Axle for five folding tools in the end of a channel handle. Measure from the floor of the round recess in the first wall.

- Both walls have 4 mm holes and recesses 8.6 mm across; the recess floors are 14.9 mm apart.
- Tools with 4 mm bores turn on it, with washers and a disc spring between them. The walls must be drawn together on this stack to give steady friction.
- The main knife sits 1.45 to 3.45 mm from the datum and pushes sideways with 1,530 N when its lock is loaded.
- An M2.5 screw comes in from the far side and reaches 5 mm past that recess floor. The axle must be held still while the screw is set.
- Nothing may stand more than 2 mm above a recess floor, where the palm rubs.
- Slid through a loose stack by hand. Wet use; 400,000 a year.

The shank is 14.8 mm long, 0.1 mm less than the grip. The screw therefore pulls the walls onto the stack before it can bottom on the barrel. At 3.97 mm it has 0.03 mm of play in the bores, as any slack shows up many times over at a blade's tip.

The hole is drilled only 7.5 mm deep, from the screw's end. The knife therefore bears on solid metal, and 1,530 N over 12.4 mm² is about 124 MPa in shear. A 2.6 mm mouth guides the screw into the thread.

The head is 7.2 mm across and 0.9 mm high. A slot in so low a head would be shallow, so its rim has 32 small teeth for a socket. A 0.15 mm chamfer leads the other end through the stack.

It is cold headed from stainless 420, drilled and tapped, then hardened and ground, because hard tools turn on it.

The part in CadQuery (millimetres):

```python
"""Long barrel."""

import math

import cadquery as cq

THREAD = 2.5
THREAD_PITCH = 0.45
WIDTH = 15.4
BORE = 4
DIMPLE = 0.25
CAP_D, CAP_H, CAP_TEETH, CAP_TOOTH = 7.2, 0.9, 32, 0.16
AXLE_PLAY = 0.03
DRAW = 0.1
LEAD_IN = 0.15
MOUTH_D = 2.6
MOUTH_L = 1
TAPPED = 6
DRILLED = 7.5
LONG_GRIP = WIDTH - 2 * DIMPLE


def turned(radius, angle):
    a = math.radians(angle)
    return radius * math.cos(a), radius * math.sin(a)


def stud(d, length):
    """A knurled head on z = 0, and a shank below it."""
    return (
        cq.Workplane("XY")
        .polyline([turned(CAP_D / 2 - CAP_TOOTH * (i % 2), i * 180 / CAP_TEETH) for i in range(2 * CAP_TEETH)])
        .close()
        .extrude(CAP_H)
        .faces("<Z")
        .workplane()
        .circle(d / 2)
        .extrude(length)
    )


d = BORE - AXLE_PLAY
grip = LONG_GRIP

result = (
    stud(d, grip - DRAW)
    .faces("<Z")
    .edges()
    .chamfer(LEAD_IN)
    .faces("<Z")
    .workplane()
    .cboreHole(THREAD, MOUTH_D, MOUTH_L, TAPPED)
    .faces("<Z")
    .workplane()
    .hole(THREAD - THREAD_PITCH, DRILLED)
)
```
